A washing carriage presses a pile roller on glass. As the pile wears, the carriage's lower beam must come down to restore the pressure. This part sets that height between the beam and each of two wheel brackets.

- Seat: 46 x 20 mm, flat on the bracket's side; the beam's side is flat but for a 6.2 mm wide slot along the long centreline.
- Two M3 screws pass through the seat on its long centreline, 33 apart, and clamp the stack.
- Total adjustment 1.5 mm, in steps of about 0.5 mm.
- A step is made with the screws slackened but not removed. Only one long side of the seat is open to the hand.
- Clamped load only; wet, outdoors.
- Enough pieces for two seats on each of 40 carriages a year.

Three loose leaves of 0.5 mm at each seat give the 1.5 mm in equal steps, and taking one out lowers the beam by 0.5 mm. That makes six per carriage and 240 a year.

Each leaf covers the full 46 x 20 mm seat, so the bracket stays flat under its screws. Plain holes would mean taking the screws out. Instead, two 3.4 mm slots, 33 mm apart, run from the screw positions out through one long edge. With that edge at the closed side of the seat, the leaf can slide out past the slack screws toward the hand. A plain edge on that side would end flush with the seat and give the fingers nothing to pull, so a tab 10 mm wide stands out 8 mm from its middle.

The leaves are laser-cut from 5052 sheet and tumbled so that no burr adds to the thickness. The corners have a 2 mm radius for the fingers.

CAD program (FreeCAD, mm):

```python
"""Shim. Slides out when the bracket's screws are slack; each one taken out squeezes the pile's lower end 0.5 more."""

import FreeCAD as App
import Part
from FreeCAD import Vector

BEAM = 20
M3_CLEAR = 3.4
WORM_BOX_L = 46
WORM_HX = 33
SHIM_T = 0.5
TAB_W = 10
TAB_OUT = 8  # beyond the seat's open side


def rounded_plate(length, width, y):
    plate = Part.makeBox(length, width, SHIM_T, Vector(-length / 2, y - width / 2, 0))
    corners = [e for e in plate.Edges if e.BoundBox.ZLength > SHIM_T / 2]
    return plate.makeFillet(2, corners)


def open_slot(x):
    r = M3_CLEAR / 2
    left, right = Vector(x - r, 0, 0), Vector(x + r, 0, 0)
    end = Part.Arc(left, Vector(x, -r, 0), right).toShape()
    sides = Part.makePolygon([right, Vector(x + r, BEAM, 0), Vector(x - r, BEAM, 0), left])
    return Part.Face(Part.Wire([end] + sides.Edges)).extrude(Vector(0, 0, SHIM_T))


shim = rounded_plate(WORM_BOX_L, BEAM, 0)
# the tab; its inner half lies within the leaf
shim = shim.fuse(rounded_plate(TAB_W, 2 * TAB_OUT, -BEAM / 2)).removeSplitter()
for x in (-WORM_HX / 2, WORM_HX / 2):
    shim = shim.cut(open_slot(x))

result = shim.removeSplitter()
Part.show(result)
```
